An upturned 100 mL vial is pushed on this piece with up to 50 N; it leads vaccine down into a pump and air up into the vial, and holds the crimp cap (20.3 to 20.8 mm across, 7.5 mm high). Heights count from the rim of the barrel's dish: below it lie the dish's hollow, which narrows from 32.6 mm to 25.1 mm at its floor, at −6, and a funnel from 16.3 mm there to 9.3 mm at −11.6, then a 9.3 mm bore with a 6 × 2 O-ring at −13.3, a 6.2 mm socket down to −16.8 and a 4.5 mm valve ball, centred at −17.7, that must seal against this piece; from above, a basket with a 32.6 mm bore clamps it at 1.6, after its thread, 34.8 mm at the crests, has passed. A side vent takes an umbrella valve 5.2 mm wide and 2.4 mm high and a 6.5 mm press-in cap; a blocked pump pushes upward with 410 N, and 100,000 a year must stand boiling.

Acetal is tough enough for a slim point, springy enough for latches and bears boiling; moulding forms the fine channels with core pins.

The foot carries the ring and ends in a 90° seat for the ball. A 34.4 mm flange passes the basket's thread and is clamped at its rim. Eight ribs under it carry the 410 N outward, 51 N each.

The point is 4.8 mm thick and reaches 19.7 mm above the cap's seat. It has two channels. The liquid's opens low, 6.2 mm above the seat, to drain the vial; the air's opens 4.5 mm higher on the other side, so bubbles are not drawn straight down. The air channel starts at the vent's side room, 5.7 mm wide.

A 21.2 mm ring guides the cap. Slits free two fingers in it, whose hooks, 19.6 mm apart, close behind the cap. Windows in the flange let the core form these hooks and let drips drain.

CAD program (CadQuery, mm):

```python
"""Spike. Z points up to the vial; the rim of the barrel's dish, the brief's zero, lies at Z = 31 (DISH_TOP)."""

from math import radians, sqrt, tan
import cadquery as cq

THROAT_D = 2.4
BALL_D = 4.5
COIL_D = 3.1
COIL_WIRE = 0.2
COIL_L = 4.5
BALL_RISE = COIL_L + sqrt(BALL_D ** 2 - (COIL_D - 2 * COIL_WIRE) ** 2) / 2  # from the foot of the valve ball's spring to the ball's centre
SEAT_APEX = BALL_D / sqrt(2)
VALVE_FLOOR = 7
SOCKET_FLOOR = 14.2
GLAND_TOP = 19
GLAND_D = 9.3
FOOT_D = 6
DISH_TOP = 31
INLET_Z = VALVE_FLOOR + BALL_RISE
FOOT_END = SOCKET_FLOOR + 0.3
SPIKE_D, SPIKE_TIP, SPIKE_POINT = 4.8, 58, 8
LIQUID_D, AIR_D, CHANNEL_OFFSET, THROAT_TOP = 1.25, 1.15, 1.15, 32.4
SPIKE_FLANGE_D = 34.4  # passes the crests of the basket's thread
SPIKE_FLANGE_TOP, CAP_SEAT, EYE, AIR_EYE = 32.6, 38.3, 44.5, 49
RIBS, RIB_T, RIB_R, RIB_FOOT = 8, 1.3, 15.6, 23.5
GUIDE_BORE, GUIDE_D, BAND_D, GUIDE_TOP, BAND_H, NOTCH = 21.2, 25.8, 24.8, 47.5, 4, 8
FINGER_ARC, SLIT, HOOK_D, HOOK_Z, HOOK_WINDOW_R = 32, 1.3, 19.6, 46.1, 7.5  # two spring fingers latch the cap
VENT_Z, VENT_FLOOR, VENT_SEAT, VENT_MOUTH, VENT_D, VENT_ROOM_D = 34.1, 3, 5.2, 8.5, 6.4, 5.7
VENT_PORT_D = 1.3
VENT_PORT_RISE = 1.9


def turned(points, arc=360):
    """A profile of (radius, height) points, revolved about Z from the XZ plane"""
    return cq.Workplane("XZ").polyline(points).close().revolve(arc, (0, 0, 0), (0, 1, 0))


def drafted_block(x, y, length, width, start, end, taper):
    """A block from one height to another, its sides drafted; a negative taper widens it"""
    grow = -2 * abs(end - start) * tan(radians(taper))
    return (
        cq.Workplane("XY", origin=(x, y, start))
        .rect(length, width)
        .workplane(offset=end - start)
        .rect(length + grow, width + grow)
        .loft()
    )


def spike_throat():
    """The inlet valve's seat and the passage up the spike's foot"""
    apex = INLET_Z + SEAT_APEX
    return turned([(0, FOOT_END), (apex - FOOT_END, FOOT_END), (THROAT_D / 2, apex - THROAT_D / 2),
                   (THROAT_D / 2 - 0.18, THROAT_TOP), (0, THROAT_TOP)])


def spike_rib():
    """Carries the pressure under the spike's foot out to the clamped rim"""
    length = RIB_R - FOOT_D / 2
    rib = drafted_block(RIB_R - length / 2, 0, length, RIB_T, DISH_TOP, RIB_FOOT, 0.6)
    below = (
        cq.Workplane("XZ")
        .polyline([(GLAND_D / 2 - 0.5, RIB_FOOT), (RIB_R, RIB_FOOT), (RIB_R, DISH_TOP - 0.6)])
        .close()
        .extrude(RIB_T, both=True)
    )
    return rib.cut(below)


def spike_windows():
    """The room under each finger's hook, open through the flange: the core forms the hooks here, and drips drain"""
    window = turned([(HOOK_WINDOW_R, DISH_TOP), (GUIDE_BORE / 2 + 0.3, DISH_TOP), (GUIDE_BORE / 2 + 0.15, HOOK_Z - 0.95),
                     (HOOK_D / 2 - 0.1, HOOK_Z + 0.1), (HOOK_WINDOW_R + 1, HOOK_Z + 0.1)], FINGER_ARC)
    return window.rotate((0, 0, 0), (0, 0, 1), -FINGER_ARC / 2).mirror("YZ", union=True)


def spike_socket(reach):
    """The vent's seat for its cap, the umbrella's room and the port to the air channel"""
    socket = cq.Workplane("XY")
    for d, rise, start, end in ((VENT_D, 0, VENT_SEAT, reach), (VENT_ROOM_D, 0, VENT_FLOOR, VENT_SEAT),
                                (VENT_PORT_D, VENT_PORT_RISE, CHANNEL_OFFSET, VENT_FLOOR)):
        socket = socket.union(
            cq.Workplane("XZ", origin=(0, -start, VENT_Z + rise)).circle(d / 2).extrude(end - start)
        )
    return socket


foot, hub, r, guide = FOOT_D / 2, GLAND_D / 2 - 0.1, SPIKE_D / 2, GUIDE_BORE / 2
spike = turned([(0, FOOT_END), (foot - 0.3, FOOT_END), (foot - 0.04, FOOT_END + 0.5), (foot + 0.02, GLAND_TOP), (hub - 0.1, GLAND_TOP),
                (hub + 0.02, DISH_TOP), (SPIKE_FLANGE_D / 2, DISH_TOP), (SPIKE_FLANGE_D / 2, SPIKE_FLANGE_TOP),
                (r + 0.2, SPIKE_FLANGE_TOP), (r, SPIKE_TIP - SPIKE_POINT), (0.15, SPIKE_TIP), (0, SPIKE_TIP)])
spike = spike.union(
    turned([(guide, SPIKE_FLANGE_TOP), (GUIDE_D / 2 + 0.2, SPIKE_FLANGE_TOP), (GUIDE_D / 2, GUIDE_TOP - BAND_H - 0.3),
            (BAND_D / 2 + 0.05, GUIDE_TOP - BAND_H), (BAND_D / 2, GUIDE_TOP), (guide + 0.7, GUIDE_TOP),
            (guide + 0.14, GUIDE_TOP - 0.8)])
)

# the fingers' hooks
hook = turned([(HOOK_D / 2, HOOK_Z - 1.5), (guide + 1, HOOK_Z - 1.5), (guide + 1, GUIDE_TOP), (guide, GUIDE_TOP),
               (HOOK_D / 2, HOOK_Z + 0.15)], FINGER_ARC - 2)
for angle in (0, 180):
    spike = spike.union(hook.rotate((0, 0, 0), (0, 0, 1), angle + 1 - FINGER_ARC / 2))
spike = spike.cut(spike_windows())

notch = drafted_block(guide + 1, 0, 6, NOTCH - 0.3, SPIKE_FLANGE_TOP, GUIDE_TOP, -0.6)
for angle in (90, 270):
    spike = spike.cut(notch.rotate((0, 0, 0), (0, 0, 1), angle))
slit = drafted_block(guide + 1, 0, 5, SLIT, SPIKE_FLANGE_TOP, GUIDE_TOP, -0.6)
for side in (1, -1):  # slits free the fingers
    for angle in (0, 180):
        spike = spike.cut(slit.rotate((0, 0, 0), (0, 0, 1), angle + side * (FINGER_ARC / 2 + 1)))

# the cap's seat, with the vent's boss
boss = VENT_D / 2 + 1.1
boss_root = -sqrt(hub ** 2 - boss ** 2)
spike = spike.union(
    cq.Workplane("XY", origin=(0, 0, SPIKE_FLANGE_TOP))
    .moveTo(-boss, -VENT_MOUTH)
    .lineTo(boss, -VENT_MOUTH)
    .lineTo(boss, boss_root)
    .threePointArc((0, hub), (-boss, boss_root))
    .close()
    .extrude(CAP_SEAT - SPIKE_FLANGE_TOP, taper=0.6)
)
spike = spike.union(
    cq.Workplane("XY", origin=(0, -VENT_MOUTH / 2, DISH_TOP)).rect(VENT_D, VENT_MOUTH).extrude(-1.2)
)
# nothing can pool before the vent
spike = spike.cut(
    cq.Workplane("XY", origin=(0, -VENT_MOUTH - SPIKE_FLANGE_D / 4, DISH_TOP))
    .rect(VENT_D + 0.4, SPIKE_FLANGE_D / 2)
    .extrude(SPIKE_FLANGE_TOP - DISH_TOP)
)

rib = spike_rib()
for k in range(RIBS):
    spike = spike.union(rib.rotate((0, 0, 0), (0, 0, 1), 360 * (k + 0.5) / RIBS))
spike = spike.cut(spike_throat()).cut(spike_socket(VENT_MOUTH))

# the liquid's low eye drains the vial; the air leaves higher, on the other side
for side, d, floor, eye in ((1, LIQUID_D, DISH_TOP, EYE), (-1, AIR_D, VENT_Z + VENT_PORT_RISE - 0.3, AIR_EYE)):
    channel = (
        cq.Workplane("XY", origin=(0, side * CHANNEL_OFFSET, floor))
        .circle(d / 2)
        .workplane(offset=SPIKE_TIP - floor)
        .circle(d / 2 + (SPIKE_TIP - floor) * tan(radians(0.55)))
        .loft()
    )
    spike = spike.cut(channel)
    spike = spike.cut(drafted_block(0, side * (CHANNEL_OFFSET + 1), d + 0.6, 2, eye, SPIKE_TIP, -0.6))

result = spike
```
